The rear half of a toy hand's palm and post carries the fingers' common pivot. Datum: wrist centre on the parting plane, X toward the little finger, Y up, Z rearward; mm.

- Pivot: steel rod 3.5 × 60.5 across at Y 63.6, Z 0, with finger roots 9.4 wide at X ±7.5 and ±22.5.
- A knock pulls the rod upward with 790 N at X −7.5, or 740 N at X −22.5; the finger's heel presses down 5.8 behind the rod.
- Palm half: meets at Z 0; screw pilots of 2 mm at (±15, 8), (±15, 59), (−8, −33), (8, −63), (−8, −93).
- Yoke: foot 12 wide and 4.8 deep at Y 16 to 24, runners as wide and 3 deep at Y 42 to 48; slides 13 down from there; side thrust 43 N.
- Spring washer, 10 across, presses down at Y −25 with 10 N.
- Pull rod, 2.2 thick, runs at X 0, Z 0 from the yoke down into the stem.
- Four finger springs, one in each root, press rearward at Y 59, Z 2.5 with up to 4 N each.
- Handle: grips a post 27 wide and 10.5 deep, with a flange 31 × 3 from Y −165.
- A stem 12.2 wide, 6 deep, with teeth out to X −8, slides in the post's end up to Y −97.7.
- Indoor play, dark metallic look.
- 100,000 a year.

The knock decides this part. The parting plane runs through the rod, so plain half seats would let it pull on the seam. Five seats therefore reach over the rod as hooks, 1.7 mm past the parting. The inner ones are 5 mm wide. Two share the load. A seat is round only behind the rod, since the hook's front is flat to let the rod in, so half the diameter bears: 395/(5 × 1.75) = 45 MPa. An outer one holds only 2.5 mm of the rod and sees 370/(2.5 × 1.75) = 85 MPa; ABS yields at 65 MPa in compression, so in ABS this seat would be crushed.

The hooks' roots are more highly stressed, and they settle the material. At 45° behind the rod's crown an inner hook is 5.1 mm wide and 4.2 mm thick, and the pull passes 2.8 mm from the middle of that section: 395 × 2.8/(5.1 × 4.2²/6) = 74 MPa of bending in a straight bar. The hook curves so sharply round the rod that its inner face sees 1.6 times as much, 118 MPa, and 13 MPa of tension on top. An outer hook, 4 mm wide, sees 157 MPa in all. ABS yields at 42 MPa in tension, so an outer hook would see 3.7 times what it bears. This half is therefore of polyarylamide with 50% glass, which holds about 280 MPa dry and loses little when moist: 1.8 times the stress in an outer hook, and far more than the pressure in its seat. That strength is for glass fibres that lie along the pull, and across them it is much lower; the hooks must still be tested. At 1.64 g/cm³ the half weighs 47 g, 17 g more than in ABS.

The half is moulded in a two-plate mould and painted over a primer. The mould is hardened against the glass, and runs at 120 to 140 °C so that the polyarylamide crystallises. Walls are 1.5 mm with 3° of draft, and all ribs stand in the direction of opening. The cavity's pins form wells that sink seven screw heads.

Two rails guide the yoke with 0.25 mm of play on each side. Cross ribs tie them, and a 3 mm gusset backs each rail at every tie against the 43 N. A lip 0.8 mm high locates the palm half, and keys low in the post stop the halves from sliding on each other as it bends.

CAD program (CadQuery, mm):

```python
"""Back shell, of polyarylamide with 50% glass for the sake of its hooks."""

import math
import cadquery as cq

WALL, DRAFT, RIB, RIB_DRAFT, RIB_REACH, TRAY_DRAFT = 1.5, 3, 1.1, 0.6, 18.5, 1
PLAY, SEAT = 0.25, 0.1  # between faces that slide, and faces that only locate
WELL_D = 5.1
WELL_BOSS_D = 7.6
WELL_FLOOR = 3.4
CLEARANCE_D = 2.8
LEAD_IN = 0.3
PALM_W, PALM_H, PALM_WAIST, PALM_HEEL_W = 63, 68, 42, 40
PALM_TOP_R, PALM_HEEL_R, PALM_EDGE_R = 3, 7, 2.5
PALM_BLANK_T = 21  # before the dome crowns it
TOP_SLOPE = 8
DOME = (14.5, 38, 190, 330)  # crest, its place, radius across, radius along
POST_W, POST_T, POST_EDGE_R = 27, 21, 2.5
BAND_AT, BAND_W, BAND_PROUD = -16, 2.5, 0.7
BEAD_AT, BEAD_W, BEAD_PROUD = 49, 1.4, 0.4  # across each flank of the palm
POST_RIBS, POST_RIB_W, POST_RIB_L, POST_RIB_PROUD = (-21, -26), 1.6, 21, 0.4  # across the back of the post, below the band
POST_END, FLANGE_W, FLANGE_L, FLANGE_T = -165, 31, 3, 12
LIP_T, LIP_H, LIP_RUNS = 0.7, 0.8, ((-115, -9), (12, 58))  # the lip pauses at the wrist, which needs its whole wall
KEYS, KEY_L, KEY_X, KEY_H = (-152, -126), 8, 9.4, 4  # keep the post's halves from sliding as it bends
PALM_SCREW_X, PALM_SCREW_LOW, PALM_SCREW_HIGH = 15, 8, 59
POST_SCREW_X, POST_SCREW_TOP = -8, -33
POST_SCREW_PITCH, POST_SCREW_COUNT = 30, 3  # the last stands just above the trigger's stem
PALM_SCREWS = [(way * PALM_SCREW_X, y) for y in (PALM_SCREW_LOW, PALM_SCREW_HIGH) for way in (-1, 1)]
POST_SCREWS = [(POST_SCREW_X * (-1) ** k, POST_SCREW_TOP - k * POST_SCREW_PITCH) for k in range(POST_SCREW_COUNT)]
FINGER_PITCH = 15
FINGER_X = {name: (k - 1.5) * FINGER_PITCH for k, name in enumerate(("little", "ring", "middle", "index"))}
ROOT_R = 4.3
KNUCKLE_DROP = 4.4
KNUCKLE_SLOT_W = 9.9
KNUCKLE_ROD_D = 3.5
KNUCKLE_ROD_L = 60.5
KNUCKLE_Y, KNUCKLE_SEAT_R = PALM_H - KNUCKLE_DROP, (KNUCKLE_ROD_D + SEAT) / 2
KNUCKLE_SEATS, KNUCKLE_SEAT_W = (-FINGER_PITCH, 0, FINGER_PITCH), FINGER_PITCH - KNUCKLE_SLOT_W
HOOK_R, HOOK_EDGE_R, HOOK_EAR_R = 6, 1.2, 3.8  # the hooks over the rod, between the fingers' roots, and the ears that cover its ends
STOP_PROP_X = 1.8  # two ribs under each finger's stop
KNUCKLE_SPRING = (0.5, 4.5, 4, 7.6, 0, 22, 40)  # 10 N mm a radian
STROKE = 20
ROD_WIRE = 2.2
YOKE_AT = 16
YOKE_FOOT_W = 12
YOKE_FOOT_H = 8
YOKE_FOOT_T = 9.6
RUNNER_H = 3
BUTTRESSES, RAIL_TIES, BACK_RAIL_END = (PALM_SCREW_LOW, 18), (29, 38, 47), 52
RAIL_GUSSET = 3
SPRING_OPEN = 40
WASHER_D = 10
WASHER_T = 1
SPRING_SEAT, SPRING_GUIDE_X = YOKE_AT - SPRING_OPEN - WASHER_T, 3.5
TRAY_T = 12
POST_FENCE = TRAY_T / 2 + PLAY
FENCE_LEAD_IN, POST_FENCE_FROM, POST_FENCE_TO = 0.7, 0.4, 42  # from the post's end
STEM_W = 12.2
TOOTH_ROOT = 7.2
TOOTH_H = 0.8


def tan(degrees):
    return math.tan(math.radians(degrees))


def polar(radius, degrees):
    return radius * math.cos(math.radians(degrees)), radius * math.sin(math.radians(degrees))


def oblong(x0, x1, y0, y1, z=0.0):
    return cq.Workplane(origin=(0, 0, z)).moveTo((x0 + x1) / 2, (y0 + y1) / 2).rect(abs(x1 - x0), abs(y1 - y0))


def discs(diameter, places, z=0.0):
    return cq.Workplane(origin=(0, 0, z)).pushPoints(places).circle(diameter / 2)


def rod_along_y(diameter, y0, y1):
    return cq.Workplane("XZ", origin=(0, y1, 0)).circle(diameter / 2).extrude(y1 - y0)


def knuckle_rod(radius, length):
    rod = cq.Workplane().cylinder(length, radius)
    return rod.rotate((0, 0, 0), (0, 1, 0), 90).translate((0, KNUCKLE_Y, 0))


def rib(x0, x1, y0, y1, tip=0.0):
    """A rib that thickens from its tip toward the shell's floor."""
    width, length, height = abs(x1 - x0), abs(y1 - y0), RIB_REACH - tip
    spread = 2 * height * tan(RIB_DRAFT)
    return (
        cq.Workplane(origin=((x0 + x1) / 2, (y0 + y1) / 2, tip))
        .rect(width, length)
        .workplane(offset=height)
        .rect(width + spread, length + spread)
        .loft(ruled=True)
    )


def cross_rib(y, x0=-PALM_W / 2, x1=PALM_W / 2, tip=0.0):
    return rib(x0, x1, y - RIB / 2, y + RIB / 2, tip)


def long_rib(x, y0, y1, tip=0.0):
    return rib(x - RIB / 2, x + RIB / 2, y0, y1, tip)


def screw_wells(places, floor):
    """Wells for the heads, from the outside down to the floor, and the holes through it."""
    heads = discs(WELL_D, places, floor).extrude(15, taper=-RIB_DRAFT)
    return heads.union(discs(CLEARANCE_D, places, floor).extrude(-WELL_FLOOR))


def palm_outline(inset):
    half, heel = PALM_W / 2, PALM_HEEL_W / 2
    flank_r = ((half - heel) ** 2 + PALM_WAIST**2) / (2 * (half - heel))
    turn = math.asin(PALM_WAIST / flank_r) / 2
    x, y = half - flank_r * (1 - math.cos(turn)), PALM_WAIST - flank_r * math.sin(turn)
    outline = (
        cq.Workplane()
        .moveTo(half, PALM_WAIST)
        .lineTo(half, PALM_H)
        .lineTo(-half, PALM_H)
        .lineTo(-half, PALM_WAIST)
        .threePointArc((-x, y), (-heel, 0))
        .lineTo(heel, 0)
        .threePointArc((x, y), (half, PALM_WAIST))
        .close()
    )
    wire = outline.val().fillet2D(PALM_HEEL_R, outline.vertices("<Y").vals())
    if inset:
        wire = wire.offset2D(-inset, "intersection")[0]
    return cq.Workplane(obj=wire).toPending()


def dome(inset):
    """A length of ring whose outer face crowns the palm."""
    crest, at, across, along = DOME
    sweep = 24
    edge = crest - across + math.sqrt((across - inset) ** 2 - PALM_W**2)
    return (
        cq.Workplane("XZ", origin=(0, at, 0))
        .moveTo(-PALM_W, -2 * crest)
        .lineTo(PALM_W, -2 * crest)
        .lineTo(PALM_W, edge)
        .threePointArc((0, crest - inset), (-PALM_W, edge))
        .close()
        .revolve(sweep, (0, crest - along), (1, crest - along))
        .rotate((0, at, crest - along), (1, at, crest - along), -sweep / 2)
    )


def post_block(inset, y0, y1):
    """A length of half the post; a negative inset makes it larger."""
    block = oblong(inset - POST_W / 2, POST_W / 2 - inset, y0, y1).extrude(POST_T / 2 - inset, taper=DRAFT)
    return block.faces(">Z").edges("|Y").fillet(POST_EDGE_R - inset)


def flank_beads():
    reach = PALM_W / 2 + BEAD_PROUD
    outline = cq.Sketch().rect(2 * reach, BEAD_W).vertices().fillet(BEAD_PROUD)
    beads = cq.Workplane(origin=(0, BEAD_AT, 0)).placeSketch(outline).extrude(DOME[0], taper=RIB_DRAFT)
    return beads.intersect(dome(PALM_EDGE_R))


def shell_skin(inset=0.0):
    """Half of palm and post as a solid; with an inset, the room inside it."""
    top = cq.Plane(origin=(0, PALM_H - inset, 0), xDir=(1, 0, 0), normal=(0, *polar(1, TOP_SLOPE)))
    skin = (
        palm_outline(inset)
        .extrude(PALM_BLANK_T, taper=DRAFT)
        .cut(cq.Workplane(top).rect(4 * PALM_W, 4 * PALM_W).extrude(PALM_W))
        .edges()
        .filter(lambda e: e.Center().y > PALM_SCREW_HIGH and 1 < e.Center().z < PALM_BLANK_T - 1)
        .fillet(PALM_TOP_R - inset)
        .intersect(dome(inset))
        .faces(">Z")
        .edges()
        .fillet(PALM_EDGE_R - inset)
        .union(post_block(inset, POST_END + inset, PALM_SCREW_LOW))
    )
    if not inset:
        flange = oblong(-FLANGE_W / 2, FLANGE_W / 2, POST_END, POST_END + FLANGE_L).extrude(FLANGE_T / 2, taper=DRAFT)
        post_ribs = (
            cq.Workplane(origin=(0, 0, POST_T / 2))
            .pushPoints([(0, y) for y in POST_RIBS])
            .slot2D(POST_RIB_L, POST_RIB_W)
            .extrude(POST_RIB_PROUD, taper=30)
        )
        skin = (
            skin.union(post_block(-BAND_PROUD, BAND_AT - BAND_W / 2, BAND_AT + BAND_W / 2))
            .union(flank_beads())
            .union(flange)
            .union(post_ribs)
        )
    return skin


def lip_blank(inset):
    post = oblong(inset - POST_W / 2, POST_W / 2 - inset, POST_END, PALM_SCREW_LOW).extrude(-LIP_H)
    return palm_outline(inset).extrude(-LIP_H).union(post)


def lip(outer, inner, y0, y1):
    """The strip along both edges of the parting, between two insets."""
    return oblong(-PALM_W, PALM_W, y0, y1).extrude(-LIP_H).intersect(lip_blank(outer)).cut(lip_blank(inner))


def stem_window(y0, y1):
    """The way for the stem's tray through a wall, wider on the side of its teeth."""
    outline = oblong(-(TOOTH_ROOT + TOOTH_H + 2 * PLAY), STEM_W / 2 + PLAY, y0, y1)
    return outline.extrude(TRAY_T / 2 + PLAY, taper=TRAY_DRAFT)


def tray_fence(y0, y1, tip, skin):
    """A rib along the middle of the stem's tray, with a lead-in at its upper end."""
    return long_rib(0, y0, y1, tip).faces("<Z").edges(">Y").chamfer(FENCE_LEAD_IN).intersect(skin)


def knuckle_ribs():
    """The rod lies in a seat on both sides of each finger. The back shell takes a knock, by seats and stops."""
    half, low = KNUCKLE_SEAT_W / 2 + SEAT, PALM_SCREW_HIGH - RIB / 4
    ribs = cross_rib(PALM_SCREW_HIGH, tip=sum(KNUCKLE_SPRING[:2]) / 2)  # the knuckle springs' legs press on it
    for x in KNUCKLE_SEATS:
        ribs = ribs.union(rib(x - half, x + half, low, PALM_H))
    for way in (-1, 1):
        ribs = ribs.union(rib(way * (FINGER_X["index"] + KNUCKLE_SLOT_W / 2 + 2 * SEAT), way * PALM_W, low, PALM_H))
    for x in [finger + way * STOP_PROP_X for finger in FINGER_X.values() for way in (-1, 1)]:
        ribs = ribs.union(long_rib(x, low, PALM_H, ROOT_R + PLAY + SEAT))
    return ribs


def rod_ears():
    """A half round of the back shell over each end of the knuckle rod."""
    inner, outer = KNUCKLE_ROD_L / 2 + PLAY, PALM_W / 2
    ears = (
        cq.Workplane()
        .pushPoints([(way * (inner + outer) / 2, (PALM_WAIST + PALM_H + 1) / 2) for way in (-1, 1)])
        .rect(outer - inner, PALM_H + 1 - PALM_WAIST)
        .extrude(-HOOK_R, taper=RIB_DRAFT)
    )
    return ears.intersect(knuckle_rod(HOOK_EAR_R, 2 * PALM_W))


def knuckle_hooks():
    """The back shell's seats reach over the parting, so that the rod pulls on whole hooks and not on the seam."""
    half, reach, crown = (KNUCKLE_SEAT_W - SEAT) / 2, KNUCKLE_SEAT_R - SEAT, KNUCKLE_Y + KNUCKLE_SEAT_R
    outer = FINGER_X["index"] + (KNUCKLE_SLOT_W + SEAT) / 2
    drum = knuckle_rod(HOOK_R, PALM_W - SEAT / 2).edges("%CIRCLE").fillet(HOOK_EDGE_R)
    hooks = rod_ears()
    for x0, x1 in [(x - half, x + half) for x in KNUCKLE_SEATS] + [(way * outer, way * (PALM_W - SEAT) / 2) for way in (-1, 1)]:
        place = (x0, x1, crown, KNUCKLE_Y + HOOK_R + 1)
        hook = (
            oblong(*place)
            .extrude(HOOK_R, taper=DRAFT)
            .union(oblong(*place).extrude(-reach, taper=RIB_DRAFT))
            .faces("<Z")
            .edges("<Y")
            .chamfer(LEAD_IN)
            .intersect(drum)
        )
        hooks = hooks.union(hook)
    return hooks


def shell_ribs():
    """All that stands on a shell's floor"""
    guide, lowest = YOKE_FOOT_W / 2 + PLAY + RIB / 2, YOKE_AT - STROKE
    parts = []
    for x, y in POST_SCREWS:
        parts.append(cross_rib(y, tip=POST_T / 4))
        parts.append(rib(x, math.copysign(POST_W, x), y - 0.3 * WELL_BOSS_D, y + 0.3 * WELL_BOSS_D))
    parts.append(rib(-POST_W, POST_W, SPRING_SEAT - RIB - SEAT, SPRING_SEAT))
    for way in (-1, 1):
        parts.append(long_rib(way * SPRING_GUIDE_X, SPRING_SEAT - RIB / 2, lowest - 1))
        parts.append(long_rib(way * (POST_W - WALL) / 2, 0, PALM_SCREW_LOW))  # carries the post's flank on to a screw boss of the palm
    parts.append(knuckle_ribs())
    parts.append(long_rib(0, lowest + 1, YOKE_AT + YOKE_FOOT_H, YOKE_FOOT_T / 2 + PLAY))  # the yoke's foot runs on this
    for y in RAIL_TIES:
        parts.append(cross_rib(y, -guide, guide, RUNNER_H + 2 * PLAY))
    for way in (-1, 1):
        parts.append(long_rib(way * guide, lowest + 1, BACK_RAIL_END, PLAY))  # guides the yoke's foot and runners, and carries its saddles
        parts.append(long_rib(way * guide, BACK_RAIL_END - 1, PALM_SCREW_HIGH, RUNNER_H + 2 * PLAY))  # leads a knock on from the knuckles
        for y in KEYS:
            parts.append(rib(way * KEY_X, way * POST_W, y - KEY_L / 2, y + KEY_L / 2))
        for y in BUTTRESSES:
            parts.append(cross_rib(y, way * guide, way * PALM_W, PLAY))
        for y in RAIL_TIES:  # one pair of fingers may take the whole pull, and presses a runner against its rail
            parts.append(cross_rib(y, way * guide, way * (guide + RAIL_GUSSET), 2 * PLAY))

    ribs = discs(WELL_BOSS_D, PALM_SCREWS + POST_SCREWS).extrude(RIB_REACH, taper=-RIB_DRAFT)
    for part in parts:
        ribs = ribs.union(part)
    return (
        ribs.intersect(shell_skin(WALL / 2))
        .cut(rod_along_y(ROD_WIRE + 2 * PLAY, POST_END, SPRING_SEAT + 1))
        .cut(rod_along_y(WASHER_D + 2 * PLAY, SPRING_SEAT - SEAT, lowest))
    )


def knuckle_slots():
    """Slots for the fingers' tongues; their floor follows a straight finger at the back."""
    top, radius = PALM_H + WALL, ROOT_R + PLAY
    x, z = polar(radius, 135)
    floor = (
        cq.Workplane("YZ")
        .moveTo(KNUCKLE_Y - radius, 0)
        .threePointArc((KNUCKLE_Y + x, z), (KNUCKLE_Y, radius))
        .lineTo(top, radius)
        .lineTo(top, 0)
        .close()
        .extrude(PALM_W, both=True)
    )
    return (
        cq.Workplane()
        .pushPoints([(finger, (PALM_WAIST + top) / 2) for finger in FINGER_X.values()])
        .rect(KNUCKLE_SLOT_W, top - PALM_WAIST)
        .extrude(RIB_REACH, taper=RIB_DRAFT)
        .intersect(floor)
    )


def back_shell_wells():
    return screw_wells(PALM_SCREWS + POST_SCREWS, WELL_FLOOR)


def shell():
    skin = shell_skin()
    return (
        skin.cut(shell_skin(WALL))
        .union(shell_ribs())
        .cut(knuckle_slots())
        .cut(knuckle_rod(KNUCKLE_SEAT_R, KNUCKLE_ROD_L + 2 * PLAY))
        .cut(stem_window(POST_END - 1, POST_END + 2 * WALL))
        .union(tray_fence(POST_END + POST_FENCE_FROM, POST_END + POST_FENCE_TO, POST_FENCE, skin))
    )


back = shell()
for y0, y1 in LIP_RUNS:
    back = back.union(lip(WALL - LIP_T, WALL, y0, y1))
for y, way in [(y, way) for y in KEYS for way in (-1, 1)]:
    key = oblong(way * KEY_X, way * (POST_W / 2 - WALL - PLAY), y - KEY_L / 2, y + KEY_L / 2)
    back = back.union(key.extrude(-KEY_H, taper=RIB_DRAFT))
back = back.union(knuckle_hooks()).cut(back_shell_wells())

result = back
```
